Equipment floor for the drone's pod; x forward, y to port, in mm.

Ends: bulkhead face x −618 (12 thick), nose frame x 780 (9 thick). Frames 9 thick start at x −489, −45, 255.5 and 460.5; all six lock at y ±45. The frames leave 224 of width, and the pod narrows at both ends.

Loads, at 3.8 g: tank with 11 kg of fuel, x −474 to −50, strapped round the floor at −435, −345, −205 (straps 25 wide); two 5.8 kg packs, 206 wide, at x 520 and 614, also strapped.

M3 screws, as x/y/±x/±y. Two on the rising diagonal: 120/70/29/19, 112/−55/12/39, 35/−88/16/7, 200/−70/39/24, 205/75/34/16, 205/5/36/22, −550/−25/29/19, 425/0/16/22. Four: 333/−52/57/47, 335/55/48/38, 702/0/28/56. Two of 2.9 mm: 41/0/0/45.

Openings: cables x −570…−499, y 8…76 and x 82…156, y −4…39; hand access x −570…−499, y −76…−20; 46 mm camera motor at x 702.

Forty yearly.

The packs set the thickness. At 3.8 g they weigh 432 N, centred 98 mm from one frame in a 310 mm bay, which bends the floor with 29 N m. A 220 mm wide board of 6 mm birch plywood then sees 22 MPa, comfortable for the wood, so I leave it uncut there.

Under the tank the load is spread and strapped, and the floor stays uncut there too. At 3.8 g the fuel weighs 410 N, which, spread over the 435 mm bay, bends the floor with 22 N m. Uncut, it sees 17 MPa there. Three rounded openings, 140 mm wide, would save about 130 g, but they would take too much: the 80 mm of width left beside them would see 46 MPa, and birch plywood breaks at about 50. The straps pass round the whole width.

Tenons 30 mm wide enter both end frames. Tongues on the four middle frames enter slots with 0.1 mm of glue room a side, so the floor sets their spacing during bonding. It narrows toward both ends.

The camera motor gets a 54 mm hole. Units with two M3 screws have 4 mm holes for pronged nuts, so they come off from above. The board is cut by laser, drilled and sealed.

CAD program (FreeCAD, mm):

```python
"""Floor."""

import FreeCAD as App
import Part
from FreeCAD import Vector

PORT = 1
STARBOARD = -1
SIDES = {PORT: "port", STARBOARD: "starboard"}
BOND = 0.1
PLY = 6
FRAME_PLY = 9
FIREWALL_PLY = 12
CLEAR = {2.5: 2.9, 3: 3.4, 4: 4.5, 5: 5.5, 6: 6.6, 8: 9}  # clearance holes
POD_REAR = -630
FRAMES = {"Firewall": (POD_REAR, FIREWALL_PLY), "Rear wing frame": (-489, FRAME_PLY), "Front wing frame": (-45, FRAME_PLY), "Hatch frame": (255.5, FRAME_PLY), "Battery frame": (460.5, FRAME_PLY), "Nose frame": (780, FRAME_PLY)}
REAR_FRAME_X = FRAMES["Rear wing frame"][0]
FLOOR_HALF = 110
TENON = 30
TENON_Y = 45
BOARD_AT = (333, -52)
BOARD_HOLES = [(x, y) for x in (-57, 57) for y in (-47, 47)]
FLOOR_PORTS = [((-570, -499), (8, 76)), ((82, 156), (-4, 39))]
KEY_WINDOW = ((-570, -499), (-76, -20))
UNIT_FOOT = (12, 3)
TEE_NUT = (4, 5, 13, 1)
TRAY_AT = (335, 55)
TRAY_HOLES = [(x, y) for x in (-48, 48) for y in (-38, 38)]
BUS_AT = (41, 0)
BUS_FEET = [(0, -45), (0, 45)]
UNITS = {  # size, place on the floor
    "Lift contactor": ((70, 50, 60), (120, 70)),
    "Lift fuse": ((36, 90, 30), (112, -55)),
    "Starter fuse": ((44, 26, 22), (35, -88)),
    "Generator regulator": ((90, 60, 35), (200, -70)),
    "Backup battery": ((80, 44, 34), (205, 75)),
    "Data link": ((84, 56, 22), (205, 5)),
    "Ignition box": ((70, 50, 28), (-550, -25)),
    "GNSS receiver": ((44, 56, 16), (425, 0)),
}
TURRET_X = 702
PAN_D = 46
TURRET_DAMPERS = [(x, y) for x in (-28, 28) for y in (-56, 56)]


def window(xs, ys, r):
    """A rounded rectangle between limits, as thick as the floor."""
    box = Part.makeBox(xs[1] - xs[0], ys[1] - ys[0], PLY, Vector(xs[0], ys[0], 0))
    upright = [e for e in box.Edges if e.BoundBox.ZLength > PLY / 2]
    return box.makeFillet(r, upright)


def holes(points, d):
    return [Part.makeCylinder(d / 2, PLY, Vector(x, y, 0)) for x, y in points]


def unit_feet(size):
    return [(s * (size[0] - UNIT_FOOT[0]) / 2, s * (size[1] - UNIT_FOOT[0]) / 2) for s in (-1, 1)]


def floor_screws():
    """The screw holes of everything that stands on the floor."""
    sets = {name: (at, unit_feet(size)) for name, (size, at) in UNITS.items()}
    sets.update({"Bus block": (BUS_AT, BUS_FEET), "Board": (BOARD_AT, BOARD_HOLES), "Tray": (TRAY_AT, TRAY_HOLES), "Turret": ((TURRET_X, 0), TURRET_DAMPERS)})
    return {name: [(x + dx, y + dy) for dx, dy in feet] for name, ((x, y), feet) in sets.items()}


rear, front = POD_REAR + FIREWALL_PLY, FRAMES["Nose frame"][0]
edge = [(rear, 72), (REAR_FRAME_X - 10, FLOOR_HALF), (665, FLOOR_HALF), (front, 82)]
outline = [Vector(x, -y, 0) for x, y in edge] + [Vector(x, y, 0) for x, y in edge[::-1]]
floor = Part.Face(Part.makePolygon(outline + outline[:1])).extrude(Vector(0, 0, PLY))

tenons, cuts = [], []
for s in SIDES:
    ys = (s * TENON_Y - TENON / 2, s * TENON_Y + TENON / 2)
    tenons.append(window((POD_REAR, rear + 5), ys, 0.5))
    tenons.append(window((front - 5, front + FRAME_PLY), ys, 0.5))
    for x, thickness in list(FRAMES.values())[1:-1]:
        cuts.append(window((x - BOND, x + thickness + BOND), (ys[0] - BOND, ys[1] + BOND), 0.1))
for xs, ys in (*FLOOR_PORTS, KEY_WINDOW):  # none under the tank, whose load needs the full width
    cuts.append(window(xs, ys, 12))
cuts += holes([(TURRET_X, 0)], PAN_D + 8)
for name, points in floor_screws().items():
    cuts += holes(points, TEE_NUT[0] if name in UNITS else CLEAR[3])

result = floor.multiFuse(tenons).removeSplitter().cut(cuts)
Part.show(result)
```
